- Closes a drone's hollow front arm from below, carries the rotor's lower bush and stands on the ground. Datum: rotor axis at the arm's underside, X outward, Z up; mm.
- Arm: 1 mm walls; round the rotor its bore is 17.0 at Z 1 and 16.8 at Z 6.4. Up to Z 4.2 a second bore, 17.1 across and centred on X 1.5, widens it outward. A window 3.6 wide opens at the outer tip, lower edge Z 3.05.
- The arm's bosses for 1.4 screws end at Z 1.1 at (−10.6, ±5.3), Z 2.4 at (−30.5, 0) and Z 2.3 at (−47.9, 0). Beside the first two, the arm's side walls are notched from below up to Z 1.1, from X −12.6 to −8.6.
- Motor: 7 across, X −9 to −25, axis Z 6. It must be clamped up into the arm, and its cooling air let out.
- Bush: 3.04 x 2.3, flange 4 across, seated at Z 3.3, in line with another in the arm.
- Ground: Z −31.2. Standing load 0.23 N; the 113 g drone may drop 1.5 m.
- 200,000 a year.

Bearing, clamp and leg fit in one ABS moulding with a 1 mm floor. A ring in two arcs rises to Z 6.4 inside the arm's bore with 0.02 mm of play, so the two bushes line up without adjustment.

Saddles at X −11.5 and −23.5 carry the motor. The floor under the two front screws is at Z 1.0 and the boss at X −30.5 ends at Z 2.3, each 0.1 mm short of the arm. Tightening therefore squeezes the motor before the plastic meets. Three 2 x 5 mm slots let the air out.

No screw reaches the outer tip, so a hook on a 0.9 mm thick spring snaps into the window there.

The leg is oval, 11.2 x 7.2 at the top and 6.6 x 3.8 at the ground. It is hollow with 1.35 mm walls, to save weight and avoid sink marks. A square 1.5 m drop can break the arm above it.

The part in CadQuery (millimetres):

```python
"""Front left arm cover."""

import math
import cadquery as cq

WALL = 1.0
SIDES = (1, -1)
FRONT = dict(pivot=(21, -39), heading=-20, z=31.2, length=74, offset=2.5, fold=101, kink=-51.5, neck=-58.5, brow=-49, brow_end=-65, flare=-56,
             leaf=165, leaf_root=33.5, slit=210, lead_side=-1)  # this line serves other parts
BEAM_HALF = 5.4
EYE_R = 6.5
EYE_Z0 = 2.4
POD_R = 9.5
POD_H = 13.2
BAND_SHIFT = 1.5
LEG_AT, LEG_TWIST, LEG_TOP, LEG_TIP = (4.7, -1.1), 65, (5.6, 3.6), (3.3, 1.9)
POD_DISH = 0.6
SADDLE_X = (-11.5, -23.5)
COVER_SCREW_X = -30.5
COVER_PLAY = 0.1
POD_SCREW = (-10.6, 5.3)
EAR_R = 1.9
OUTLET_X, OUTLET = (-14.2, -17.5, -20.8), (2, 5)  # the downwash passes the motor and leaves through the cover
PILOT_ARCS = ((25, 150), (-150, -47))
PILOT_H = 6.4
PILOT_PLAY = 0.02
HOOK_Z, HOOK_BARB, HOOK_ARC, HOOK_SPRING = 3.1, 0.5, (-50, 11), (0.9, 1.7, 4.1)  # the hook sits on a spring along the cover's rim: thickness, underside, top
MOTOR_D = 7
MOTOR_X = -9
MOTOR_Z = 6
BUSH_D = 3
BUSH_SEAT = 3.3
SMALL_CLEAR = 1.7


def cylinder(at, d, z0, z1):
    return cq.Workplane("XY", origin=(*at, z0)).circle(d / 2).extrude(z1 - z0)


def boss(at, d, end, root):
    """A round boss, d across at its narrow end."""
    h = end - root
    return cq.Solid.makeCone(d / 2 + h * math.tan(math.radians(0.6)), d / 2, h, cq.Vector(*at, root))


def rib(x0, x1, y0, y1, end, root, draft=0.55):
    """A rib with these sizes at its narrow end."""
    grow = 2 * (end - root) * math.tan(math.radians(draft))
    return (
        cq.Workplane("XY", origin=((x0 + x1) / 2, (y0 + y1) / 2, root))
        .rect(x1 - x0 + grow, y1 - y0 + grow)
        .extrude(end - root, taper=draft)
    )


def turned(profile, a0=0, a1=360):
    """A profile in (r, z), revolved about Z from the angle a0 to a1."""
    return (
        cq.Workplane("XZ").polyline(profile).close()
        .revolve(a1 - a0, (0, 0, 0), (0, 1, 0))
        .rotate((0, 0, 0), (0, 0, 1), a0)
    )


def beam(arm, inset):
    """The arm's outline through corners (x, y) or (x, y, radius), with every side moved in by inset."""
    u, v, h = -arm["length"], arm["offset"], BEAM_HALF
    outline = [(-3.5, 8.6), (-12, h, 12), (arm["flare"] - 4, h, 14), (u + 2.2, v + EYE_R - 0.5),
               (u + 1.2, v - EYE_R + 0.2), (arm["flare"], -h, 20), (-12, -h, 12), (-3.5, -8.6)]
    spots = [cq.Vector(*p[:2]) for p in outline]
    path = cq.Workplane("XY", origin=(0, 0, -1)).moveTo(*outline[0])
    for k in range(1, len(outline)):
        p = spots[k]
        if len(outline[k]) == 2:
            path = path.lineTo(p.x, p.y)
            continue
        come, go = (p - spots[k - 1]).normalized(), (spots[k + 1] - p).normalized()
        reach = outline[k][2] * math.tan(come.getAngle(go) / 2)
        start, end = p - come * reach, p + go * reach
        path = path.lineTo(start.x, start.y).tangentArcPoint((end.x, end.y), relative=False)
    return path.close().offset2D(-inset).extrude(6)


def leg_body(depth, top):
    (a0, b0), (a1, b1) = LEG_TIP, LEG_TOP
    tip = depth - FRONT["z"]
    return (
        cq.Workplane("XY", origin=(0, 0, tip))
        .ellipse(a0 - depth, b0 - depth)
        .workplane(offset=top - tip)
        .ellipse(a1 - depth, b1 - depth)
        .loft(ruled=True)
        .rotate((0, 0, 0), (0, 0, 1), LEG_TWIST)
        .translate((*LEG_AT, 0))
    )


def pod_bore(z):
    return POD_R - WALL + 0.05 - 0.25 * (z + 1) / (POD_H - POD_DISH)


inset = WALL + COVER_PLAY + 0.04
r = POD_R + 0.07 - inset
cover_screws = [(COVER_SCREW_X, 0), (FRONT["kink"] + 3.6, 0)]
pod_screws = [(POD_SCREW[0], side * POD_SCREW[1]) for side in SIDES]

# The plate follows the arm's underside, which rises toward the eye at its inner end
kink, neck, end = FRONT["kink"], FRONT["neck"], -FRONT["length"] + EYE_R + 4
section = (
    cq.Workplane("XZ")
    .polyline([(30, 0), (30, WALL), (kink, WALL), (neck, EYE_Z0 + WALL),
               (end, EYE_Z0 + WALL), (end, EYE_Z0), (neck, EYE_Z0), (kink, 0)])
    .close()
    .extrude(100, both=True)
)
ear_length = POD_SCREW[1] / 2 + EAR_R
ears = (
    cq.Workplane("XY", origin=(0, 0, -1))
    .pushPoints([(POD_SCREW[0], side * (POD_SCREW[1] + EAR_R - ear_length / 2)) for side in SIDES])
    .rect(2 * EAR_R, ear_length)
    .extrude(6)
    .edges("|Z")
    .fillet(EAR_R - 0.4)
)
cover = (
    beam(FRONT, inset)
    .union(cylinder((0, 0), 2 * r - 0.1, -1, 5))
    .union(cylinder((BAND_SHIFT, 0), 2 * r, -1, 5))
    .union(ears)
    .intersect(section)
)

# Bosses and motor saddles
cover = cover.union(cq.Workplane(obj=boss((0, 0), 5, BUSH_SEAT, 0.5)))
for at in cover_screws:
    cover = cover.union(cq.Workplane(obj=boss(at, 4.8, 2.3, 0.5)))
for x in SADDLE_X:
    cover = cover.union(rib(x - 0.6, x + 0.6, -3, 3, 3.5, 0.5))
can_seat = cq.Workplane("YZ", origin=(-26, 0, MOTOR_Z)).circle(MOTOR_D / 2).extrude(MOTOR_X + 26)
cover = cover.cut(can_seat).union(rib(MOTOR_X + 0.1, MOTOR_X + 1.1, -2, 2, 3.6, 0.5))

outlets = (
    cq.Workplane("XY", origin=(0, 0, -1))
    .pushPoints([(x, 0) for x in OUTLET_X])
    .rect(*OUTLET)
    .extrude(3)
    .edges("|Z")
    .fillet(0.5)
)
cover = cover.cut(outlets)

# Pilot
foot, top = (pod_bore(z) - PILOT_PLAY for z in (WALL, PILOT_H))
pilot = [(foot - 1.1, 0), (foot, 0), (foot, WALL), (top + 0.01, PILOT_H - 0.5), (top - 0.3, PILOT_H), (foot - 1.02, PILOT_H)]
for a0, a1 in PILOT_ARCS:
    cover = cover.union(turned(pilot, a0, a1))

# Hook
(thick, under, over), (a0, a1) = HOOK_SPRING, HOOK_ARC
spring = turned([(r - thick - 0.03, 0.5), (r, 0.5), (r - 0.01, over), (r - thick, over)], a0 - 12, a1)
barb = turned([(r - 0.3, HOOK_Z), (r + HOOK_BARB, HOOK_Z), (r + HOOK_BARB, HOOK_Z + 0.2), (r - 0.05, over), (r - 0.3, over)], 1 - a1, a1 - 1)
# Under the hook's spring the cover's rim is cut back.
inside = POD_R - WALL - COVER_PLAY - thick
hook_gap = turned([(inside - 0.14, -1), (12, -1), (12, under), (inside + 0.04, under)], a0, a1 + 4)
cover = (
    cover.union(spring.translate((BAND_SHIFT, 0, 0)))
    .union(barb.translate((BAND_SHIFT, 0, 0)))
    .cut(hook_gap.translate((BAND_SHIFT, 0, 0)))
)

# Hollow leg
cover = cover.union(leg_body(0, 0.5)).cut(leg_body(1.35, 1.1))

# Bush seat and screw holes
cover = cover.cut(cylinder((0, 0), BUSH_D, WALL, 5))
cover = cover.cut(cq.Workplane(obj=cq.Solid.makeCone(BUSH_D / 2 - 0.2, BUSH_D / 2 + 0.4, 0.6, cq.Vector(0, 0, BUSH_SEAT - 0.5))))
for at in cover_screws:
    head = cq.Solid.makeCone(1.5, 1.5 - 1.4 * math.tan(math.radians(0.6)), 1.4, cq.Vector(*at, -0.1))
    cover = cover.cut(cylinder(at, SMALL_CLEAR, -1, 3)).cut(cq.Workplane(obj=head))
countersink = turned([(0, -0.1), (1.35, -0.1), (0.75, 0.5), (0.75, 2), (0, 2)])
for at in pod_screws:
    cover = cover.cut(countersink.translate((*at, 0)))

result = cq.Workplane(obj=max(cover.solids().vals(), key=lambda s: s.Volume()))
```
